- Task: a lever that keeps a palletizer's wrist level. A rod pulls or pushes on it.
- Datum: the wrist's pivot axis and middle plane; forward, up and left are positive.
- Rod pin: 160 forward, 200 up. It needs a face 120 to the left, a 20 mm bore 7 deep and an M10 thread.
- Wrist body, welded aluminium: a round platform, 240 across, centred 195 forward, with its top 98 below the pivot. An upright wall, 78 to 98 forward, ends 95 to the left and reaches 29 up.
- A reducer's seat, 182 across, is cut into the platform's middle and must stay free.
- Load: up to 9 kN in a crash, 17.5 mm outside the pin's face. It acts along the rod, which leads back from the pin and swings with the arm from 15.5° below level to 20° past upright.
- Far out on the arm, so keep it light. 10 a year.

Platform, wall and pin lie in one upright plane at the wrist's left, so a single flat plate can join them. It fills the space from 95 to 120, which makes it 25 thick and keeps it 4 mm outside the reducer's seat.

That thickness also leaves about 15 mm of full M10 thread beyond the pin's bore and its drill point, which aluminium needs.

Its foot runs from 78 to 235 forward, against the wall's edge and over the platform's rim, which gives it a seam on each. From there it narrows to an eye with a radius of 28. The rod pulls 30 mm outside the plate's middle. Just below the eye, 56 wide, that bends it with 9,000 × 30 / 5,830 = 46 MPa when the rod stands upright. When the rod lies level, it twists the plate instead: 9,000 × 30 / (0.25 × 56 × 25²) = 31 MPa of shear. With 1.5 × 9,000 / (56 × 25) = 10 MPa of direct shear that makes 41 MPa, which counts as √3 × 41 = about 70 MPa of tension. 6061-T6 yields at about 275 MPa, but beside a weld only at about 110, which still leaves a margin of 110 / 70 = 1.6.

It is plasma-cut from 6061-T6 and welded on. The pin's bore is drilled and bored to size only afterwards, measured from the pivot and not just reamed, since a reamer follows the hole that is there. This matters because its distance from the pivot decides whether the box hangs level.

CAD program (OpenSCAD, mm):

```openscad
// Wrist horn, about the wrist's pivot: x points back, y up and z right, from the outer face, which lies 120 left of the middle plane.

$fn = 96;

eps = 0.01;
LEAD = 0.5;  // lead-in chamfer of seats, shaft ends and tapped holes
DRILL_POINT = 118;
HORN = [-160, 200];  // rod pin from the wrist's pivot: back, up
PLATFORM_DROP = 98;
ROD_BEARING = [20, 42, 16];
ROD_PIN_SEAT = 7;
ROD_SCREW = 10;
WALL_TOP = 29;
WALL_BACK = -78;
WALL_TOE = -235;
HORN_T = 25;
HORN_R = 28;
HORN_KNEE = -22;
HORN_WAIST = [-205, 20];


function polar(r, angle, centre = [0, 0]) = centre + r * [cos(angle), sin(angle)];

function point_height(d) = d / 2 / tan(DRILL_POINT / 2);

function unit(v) = v / norm(v);

// Arc of radius r that rounds the corner between its neighbours before and after.
function rounded(before, corner, after, r) =
    let (
        u = unit(before - corner),
        v = unit(after - corner),
        half = acos(u * v) / 2,
        centre = corner + unit(u + v) * r / sin(half),
        start = corner + u * r / tan(half) - centre,
        angle = atan2(start[1], start[0]),
        turn = -sign(cross(u, v)) * (180 - 2 * half),
        steps = ceil($fn * abs(turn) / 360)
    )
    [for (i = [0:steps]) polar(r, angle + turn * i / steps, centre)];

// Where a line from point touches a circle; way is 1 or -1 for the one side or the other.
function tangent(point, centre, r, way) =
    let (d = point - centre)
    polar(r, atan2(d[1], d[0]) + way * acos(r / norm(d)), centre);


module plain(d, depth) {
    translate([0, 0, -eps])
        cylinder(d = d, h = depth + eps);
}

module lead_in(d, size = LEAD) {
    translate([0, 0, -eps])
        cylinder(r1 = d / 2 + size + eps, r2 = d / 2, h = size + eps);
}

module drilled(d, depth) {
    plain(d, depth);
    translate([0, 0, depth])
        cylinder(r1 = d / 2, r2 = 0, h = point_height(d));
}

module rod_pin_seat(thickness) {
    drilled(ROD_BEARING[0], ROD_PIN_SEAT);
    lead_in(ROD_BEARING[0]);
    plain(ROD_SCREW, thickness + eps);
}


HORN_FRONT = tangent(HORN_WAIST, HORN, HORN_R, -1);
HORN_FRONT_ANGLE = atan2(HORN_FRONT[1] - HORN_WAIST[1], HORN_FRONT[0] - HORN_WAIST[0]);

module horn_outline() {
    toe = [WALL_TOE, -PLATFORM_DROP];
    back = [WALL_BACK, WALL_TOP];
    bend = polar(-25, HORN_FRONT_ANGLE, HORN_WAIST);
    knee = [WALL_TOE, HORN_KNEE];

    polygon(concat(
        [toe, [WALL_BACK, -PLATFORM_DROP], back, tangent(back, HORN, HORN_R, 1), HORN_FRONT],
        rounded(HORN_WAIST, bend, knee, 40),
        rounded(bend, knee, toe, 10)
    ));
    translate(HORN)
        circle(HORN_R);
}


difference() {
    linear_extrude(HORN_T)
        horn_outline();
    translate(HORN)
        rod_pin_seat(HORN_T);
}
```
